A hinged electrode fixture has to be held down on its cradle without play, and one finger should work the latch. Heights count from the fixture's top face, sideways places from its middle. A post from the cradle stands 2.5 mm to the left and 19 mm behind the housing's front face; its shank is 4 mm, and its 7 mm head begins at a height of 1.5 mm, give or take 0.2. A tunnel in the housing, from 7 mm left to 15 mm right and 5.5 mm high, leads to it. On the front face two shoulder screws of 4 mm stand 30 mm to either side at a height of 10.6 mm, with 2.6 mm under their heads; spring washers there press with 6 N each. Opening is 8 mm to the right. A spring lifts the fixture with 12 N at the post. Gloves and buffer touch it; 150 a year.

A flat hook would need clearance under the post's head, and that clearance would be play. So the tongue ends in a fork ground to a wedge of 10 degrees. Its edge is 0.5 mm thick and enters 1 mm below the head. It then climbs until it jams, and with friction of 0.15 on both faces (17 degrees together) it cannot slip back.

Stainless 304 of 2 mm is laser-cut and bent once: an 80 × 9 mm bar on the housing's front, and a 10 mm wide tongue through the tunnel. That thickness leaves 0.6 mm under the screw heads for the washers. A 6 mm wide tab stands 8 mm above the bar for the finger.

The bar's slots are 4.6 mm wide and allow the 8 mm to open, plus 1.5 mm beyond the shut position. At 10 degrees that is worth 0.26 mm of height, more than the post's 0.2.

Shutting takes 12 N × tan 27° = 6 N, plus about 4 N against the washers.

The model, in build123d:

```python
"""Latch, drawn shut. The origin lies in the fixture's middle, 11.9 below its top face and 25 behind the housing's front face; x points right, y to the rear and z up."""

import math
from build123d import *

X, Y, Z = Vector(1, 0, 0), Vector(0, 1, 0), Vector(0, 0, 1)
SIDES = (-1, 1)
SHEET, BEND = 1.5, 1.5  # a folded sheet's thickness and inside radius where none are given; the latch gives its own
NEST_Y = (-73, 25)
FIXTURE_Z = (3.6, 11.9)
HOUSING_Y = (-25, NEST_Y[1])
LATCH_T = 2
LATCH_Z = (18, 27)
LATCH_SCREW_X = 30
LATCH_STROKE = 8
LATCH_POST = (4, 14)
LATCH_POST_AT = (-2.5, -6)
TONGUE_HALF = 5
FORK_Y = (-13, 1)
WEDGE_TIP = 0.5
WEDGE_ANGLE = 10
LATCH_SPARE = 1.5
LATCH_SLOT = 4.6
ADD, CUT = Mode.ADD, Mode.SUBTRACT


def about(half, middle=0):
    return middle - half, middle + half


def outline(corners):
    """A face from its corners: (u, v), or (u, v, radius) where the corner is rounded."""
    points, marks = [Vector(*c[:2]) for c in corners], []
    for k, (corner, p) in enumerate(zip(corners, points)):
        back, on = (points[k - 1] - p).normalized(), (points[(k + 1) % len(points)] - p).normalized()
        radius, half = corner[2] if len(corner) > 2 else 0, math.radians(back.get_angle(on)) / 2
        run = radius / math.tan(half)
        marks.append((p + back * run, p + (back + on).normalized() * (radius / math.sin(half) - radius), p + on * run) if radius else (p, p, p))
    arcs = [Edge.make_three_point_arc(*m) for m in marks if (m[0] - m[2]).length > 1e-6]
    lines = [Edge.make_line(a[2], b[0]) for a, b in zip(marks, marks[1:] + marks[:1]) if (a[2] - b[0]).length > 1e-6]
    return Face(Wire(arcs + lines))


def rectangle(us, vs, radius=0):
    return outline([(us[0], vs[0], radius), (us[1], vs[0], radius), (us[1], vs[1], radius), (us[0], vs[1], radius)])


def folded(middle, t=SHEET, radius=BEND):
    """The section of a bent sheet along its middle line."""
    points = [Vector(*p) for p in middle]
    ways = [(b - a).normalized() for a, b in zip(points, points[1:])]
    sides = {1: [], -1: []}
    for p, before, after in zip(points, ways[:1] + ways, ways + ways[-1:]):
        normal, turn = Z.cross(before + after) / (1 + before.dot(after)), before.cross(after).Z
        for side, corners in sides.items():
            q = p + normal * (side * t / 2)
            corners.append((q.X, q.Y, 0 if abs(turn) < 1e-6 else radius + t * (side * turn < 0)))
    return outline(sides[1] + sides[-1][::-1])


def prism(sketches, axis, span, mode=ADD):
    """Extrudes sketches along an axis; they are drawn in (y, z) for X, (x, z) for Y and (x, y) for Z."""
    plane = Plane.YZ if axis == X else Plane.XZ if axis == Y else Plane.XY
    faces = [Pos(axis * span[0]) * (plane * s) for s in (sketches if isinstance(sketches, list) else [sketches])]
    extrude(faces, amount=span[1] - span[0], dir=axis, mode=mode)


def slot(a, b, width):
    a, b = Vector(*a), Vector(*b)
    return Pos((a + b) / 2) * Rot(0, 0, math.degrees(math.atan2((b - a).Y, (b - a).X))) * rectangle(about(((b - a).length + width) / 2), about(width / 2), width / 2)


(low, high), ends, (x, y) = LATCH_Z, about(LATCH_SCREW_X + 10, -LATCH_STROKE / 2), LATCH_POST_AT
ys, tongue = (HOUSING_Y[0] - LATCH_T, HOUSING_Y[0]), FIXTURE_Z[1] + LATCH_T / 2
tip, rise, play = FIXTURE_Z[1] + WEDGE_TIP, 2 * TONGUE_HALF * math.tan(math.radians(WEDGE_ANGLE)), (LATCH_SLOT - 4) / 2
with BuildPart() as p:
    prism(outline([(ends[0], low, 2), (ends[1], low, 2), (ends[1], high, 2), (3, high, 1), (3, high + 8, 2), (-3, high + 8, 2), (-3, high, 1), (ends[0], high, 2)]), Y, ys)
    prism(folded([(sum(ys) / 2, low), (sum(ys) / 2, tongue), (FORK_Y[1], tongue)], LATCH_T, LATCH_T), X, about(TONGUE_HALF))
    prism(slot((-2 * TONGUE_HALF, y), (x + LATCH_SPARE, y), LATCH_POST[0] + 0.6), Z, about(LATCH_T, tongue), CUT)
    prism(outline([(-TONGUE_HALF, tip), (TONGUE_HALF, tip + rise), (-TONGUE_HALF, tip + rise)]), Y, FORK_Y, CUT)
    prism([slot((s * LATCH_SCREW_X - LATCH_STROKE + play, sum(LATCH_Z) / 2), (s * LATCH_SCREW_X + LATCH_SPARE - play, sum(LATCH_Z) / 2), LATCH_SLOT) for s in SIDES], Y, ys, CUT)

result = p.part
```
